This ring holds a frameless motor's stator between two bearing plates of a robot's shoulder, and keeps the plates in line. Datum: lower plate's face z = 0.
- Upper plate's face at z = 41. Both plates have a recess 91 mm across and 2 mm deep, concentric with their bearings.
- Stator: 85 mm outside, 26 mm long, z = 7.5 to 33.5, bonded in. A 7.9 mm lead lug sticks out radially at z = 29.5.
- A 3 mm dowel in the lower recess, 41 mm from the axis, rises to z = 1.5. The lead must leave 90 degrees from it, to one side on left arms and the other on right arms.
- Four M4 tie screws pass outside, on an 80 mm square.
- Torque 1 N m, bending 32 N m, about 10 W of heat.
- Six a year, one design for both arms.

Alignment is the real job, so the stator's seat and the upper spigot are turned in one chucking. Thick aluminium tube is the stock, since most of a solid bar would become chips.

The outside is 96 mm, well inside the tie screws. It leaves a 2.5 mm face round each 90.9 mm spigot to take the clamping. Bending of 32 N m causes only about 1 MPa in the 5.5 mm wall.

The bore is 85.06 mm, which leaves 0.03 mm all round for the bond. A step at z = 7.5 sets the stator's height. The lug cannot pass a closed hole, so its notch is open to the upper rim and the stator slides straight down.

Two dowel holes lie opposite each other, each 90 degrees from the notch. One serves the left arm, the other the right. Black anodising helps the ring shed the motor's heat.

The part in build123d (millimetres):

```python
"""Shoulder housing."""

import math
from build123d import *

LEAD_IN = 0.5
END_Z, END_T = 44, 16
LOWER_Z = 101
SPIGOT_H = 2
BIG_MOTOR = dict(housing=96, spigot=91, tie=40, d=85, bore=51, length=26, lead=90, key=90)
LUG_D = 8
LUG_DROP = 4
HOUSING_LIP = 5.5
CLOCK_PIN = (3, 8)
BOND = 0.03  # play for retaining compound
DOWN = (Align.CENTER, Align.CENTER, Align.MAX)
X = Vector(1, 0, 0)
Z = Vector(0, 0, 1)


def polar(r, angle, z=0):
    return Vector(r * math.cos(math.radians(angle)), r * math.sin(math.radians(angle)), z)


def facing(way, *points):
    """Places at the points, with z out of the face that looks this way."""
    return [Plane(origin=p, x_dir=X if abs(way.Z) > 0.9 else Z.cross(way), z_dir=way).location for p in points]


def turned(*outline, mode=Mode.ADD):
    """Revolves (radius, z) corners about z."""
    with BuildSketch(Plane.XZ) as section:
        Polygon(*outline, align=None)
    revolve(section.sketch, Axis.Z, mode=mode)


def drill(d, depth, lead=0):
    Cylinder(d / 2, depth, align=DOWN, mode=Mode.SUBTRACT)
    if lead:
        Cone(d / 2, d / 2 + lead, lead, align=DOWN, mode=Mode.SUBTRACT)


def ring_of(r, angles, z=0):
    return [polar(r, a, z) for a in angles]


def clock_r(motor):
    return (motor["d"] - CLOCK_PIN[0]) / 2


BIG_HOUSING_H = LOWER_Z - END_Z - END_T


def lug_z(motor, h):
    """Height of a stator's lead over its housing's foot."""
    return (h + motor["length"]) / 2 - LUG_DROP


def housing(motor, h):
    """The stator is bonded against the step; its lead's lug slides down a notch that is open to the rim."""
    r, spigot, bore = motor["housing"] / 2, motor["spigot"] / 2 - 0.05, motor["d"] / 2 + BOND
    step, low, high, lip = (h - motor["length"]) / 2, -SPIGOT_H + 0.2, h + SPIGOT_H - 0.2, motor["d"] / 2 - HOUSING_LIP
    turned((lip, low), (spigot - 0.3, low), (spigot, low + 0.3), (spigot, 0), (r, 0), (r, h), (spigot, h), (spigot, high - 0.3), (spigot - 0.3, high),
           (bore + LEAD_IN, high), (bore, high - LEAD_IN), (bore, step), (lip, step))
    with BuildSketch(Plane.YZ) as notch:
        SlotCenterPoint((0, high), (0, lug_z(motor, h) - 0.3), LUG_D)
    extrude(notch.sketch, amount=r, mode=Mode.SUBTRACT)
    with Locations(*facing(-Z, *ring_of(clock_r(motor), (180 - motor["lead"], 180 + motor["lead"]), low))):
        drill(CLOCK_PIN[0] + 0.1, 4, 0.3)  # one for the left arm, one for the right


with BuildPart() as piece:
    housing(BIG_MOTOR, BIG_HOUSING_H)

result = piece.part
```
